Two girders form each bed of a router, and a loaded table runs along them on rails. Lengths are from the front end, crosswise sizes from the bed's centre line.

- Supports under the girder at 370, 1,320, 2,270 and 3,100.
- On top, 250 above the supports: a rail bar 50 wide and 4,000 long, centred at 270 across and 2,020 along.
- A moving yoke passes on the inner side, out to 230.
- On one girder of each bed, limit switch plates sit outboard of the rail bar, each with two M6 at 311 across, at 73 and 97, and at 3,943 and 3,967.

Each girder carries two guide blocks, with up to 2.5 kN on the front one and 1.4 kN on the rear one. At the rear end of travel the rear one stands 570 past the last support, 640 on the buffer. Sag there: under 0.05 mm. Yearly need: 96.

The rear overhang is the hard case, as the middle spans are under a metre. A 100 × 250 × 8 box section in S235 has about 38.9e6 mm⁴. With 1.4 kN standing 570 past the support and an 830 span behind it, the girder sags 0.026 mm. On the buffer the bending stress is 1.4 × 0.64 / 311 cm³, about 3 N/mm².

The section is centred at 285, so its inner face lies at 235 and the yoke passes with 5 to spare. The top then reaches 335, wide enough for the rail bar and the switch screws beside it.

I saw it from stock at 4,040, which leaves 20 beyond each end of the rail bar. Only the four M6 holes are drilled, in the top wall, and they lie evenly about the middle, so one drawing serves both sides of a bed.

CAD program (OpenSCAD, mm):

```openscad
// Bed girder.
//
// Its length runs along Z from one end at z = 0, and Y is up. The origin is the middle of the section,
// 285 from the bed's centre line and 125 above the supports; +X points toward the centre line.

$fn = 96;

function both(v, about = 0) = [about - v, about + v];

Y_TRAVEL = 2400;
TRIP = 5;
EDGE_BREAK = 0.5;
BED_L = 4040;
GIRDER = [100, 250, 8, 12];  // width, height, wall, corner radius
GIRDER_X = 285;
TABLE_W = 750;
TABLE_L = 1460;
SKIRT_T = 12;
SKIRT_X = (TABLE_W - SKIRT_T) / 2;
Y_SWITCH_YS = both((Y_TRAVEL + TABLE_L) / 2 + TRIP);  // the skirt trips the switches
Y_PLATE_BOLTS = [for (y = both(12)) [58, y]];
eps = 0.01;

// Rounded bar with its end edges broken
module rounded_bar(w, h, r, length, c) {
    hull()
        for (x = both(w / 2 - r), y = both(h / 2 - r))
            translate([x, y, 0]) {
                cylinder(h = length, r = r - c);
                translate([0, 0, c])
                    cylinder(h = length - 2 * c, r = r);
            }
}

module box_section(w, h, wall, r, length) {
    difference() {
        rounded_bar(w, h, r, length, EDGE_BREAK);
        translate([0, 0, -eps])
            linear_extrude(length + 2 * eps)
                offset(r = r - wall)
                    square([w - 2 * r, h - 2 * r], center = true);
    }
}

// Holes along Y; a spot gives x and z
module holes(d, spots, start, end) {
    for (p = spots)
        translate([p[0], start, p[1]])
            rotate([-90, 0, 0])
                cylinder(h = end - start, d = d);
}

difference() {
    box_section(GIRDER[0], GIRDER[1], GIRDER[2], GIRDER[3], BED_L);
    for (y = Y_SWITCH_YS)
        translate([GIRDER_X - SKIRT_X, 0, BED_L / 2 + y])
            holes(6, Y_PLATE_BOLTS, 0, GIRDER[1]);
}
```
